Behind each cut front corner of a small robot, something must join two floors, hold the side shell and carry a distance sensor. Datum: middle of the foot on the shell's inner face; u across, v inward, w up.
- Lower floor at w = 0, upper floor at w = 97. Each has M3 screws at u = ±8, v = 6. The lower one also has a 3 mm pin at u = 0, v = 6, standing 4 mm proud.
- Shell: flat here, with M3 screws at u = 0, w = 8 and w = 91, often undone.
- Sensor: board 24 x 11 x 1.6 mm, fixing holes 19 mm apart, plug 6 x 4 mm on its back. It looks out through a 26 x 16 mm window in the shell, centred at u = 0, w = 44, and must not touch the shell.
- Load: 30 N of pull when the robot is lifted. Indoor use.
- Room: 40 mm across, 16 mm inward at the middle, but only 13.5 mm toward one side, where a motor's mount stands up to w = 46.5.
- Two a year.

Two floors, a shell and a sensor meet here, and 30 N is little. One printed PETG block does the work of a post and a sensor bracket.

It is 34 mm wide, 12 thick and 97 high. The width leaves 4 mm beside the 26 mm sensor pocket. The pocket is 6 mm deep, so the sensor sits behind the shell, with two pilot holes for thread-forming screws and an 8 mm hole for its plug. The remaining 6 mm of wall holds those screws.

The shell comes off often, so all M3 screws run in metal inserts, in holes 8.5 mm deep. The foot's pin hole is 3.05 mm wide and drilled after printing, so the column slips on and finds its place. The two inner edges are chamfered 2 mm.

It is printed lying with the pocket upward. The layers then run from floor to floor, and the lifting pull doesn't part them.

The part in OpenSCAD (millimetres):

```openscad
// Corner column.

$fn = 96;
eps = 0.01;

INSERT_DEPTH = 8.5;
PILOT_D = 1.9;  // for 2.2 thread-forming screws
DOWEL_SLIP = 3.05;
DOWEL_DEPTH = 4.5;
BASE_Z = 6;
BASE_T = 4;
MID_Z = 107;
BASE_TOP = BASE_Z + BASE_T;
SHELL_SCREW_Z = [18, 101];
PORT_Z = 54;
PORT_W = 26;
PORT_H = 16;
CORNER_COLUMN_W = 34;
CORNER_COLUMN_T = 12;
CORNER_CHAMFER = 2;
CORNER_ENDS = [[-CORNER_COLUMN_T / 2, -8], [-CORNER_COLUMN_T / 2, 8]];
CORNER_PIN = [-CORNER_COLUMN_T / 2, 0];
SENSOR_POCKET = 6;
SENSOR_HOLES = [[-9.5, 0], [9.5, 0]];
SENSOR_PLUG_D = 8;

height = MID_Z - BASE_TOP;

// A hole that goes down from the origin.
module bore(d, depth) {
    translate([0, 0, -depth])
        cylinder(d = d, h = depth + eps);
}

module insert_hole(m = 3, depth = INSERT_DEPTH) {
    bore(m + 1, depth);
}

// Turns z to +x, and x to +y.
module facing_right() {
    rotate([90, 0, 90]) children();
}

// Two pilot holes, and a way for the sensor's plug.
module sensor_seat(depth) {
    for (p = SENSOR_HOLES)
        translate(p) bore(PILOT_D, depth);
    bore(SENSOR_PLUG_D, depth);
}

module column_profile() {
    w = CORNER_COLUMN_W / 2;
    t = CORNER_COLUMN_T;
    c = CORNER_CHAMFER;
    polygon([
        [0, -w], [0, w],
        [-t + c, w], [-t, w - c],
        [-t, -w + c], [-t + c, -w]
    ]);
}

module corner_column() {
    difference() {
        linear_extrude(height) column_profile();

        translate([-SENSOR_POCKET, 0, PORT_Z - BASE_TOP]) facing_right() {
            linear_extrude(SENSOR_POCKET + eps)
                offset(r = 1)
                    square([PORT_W - 2, PORT_H - 2], center = true);
            sensor_seat(CORNER_COLUMN_T - SENSOR_POCKET + eps);
        }

        for (p = CORNER_ENDS) {
            translate(p) rotate([180, 0, 0]) insert_hole();
            translate([p[0], p[1], height]) insert_hole();
        }

        translate(CORNER_PIN) rotate([180, 0, 0]) bore(DOWEL_SLIP, DOWEL_DEPTH);

        for (z = SHELL_SCREW_Z)
            translate([0, 0, z - BASE_TOP]) facing_right() insert_hole();
    }
}

corner_column();
```
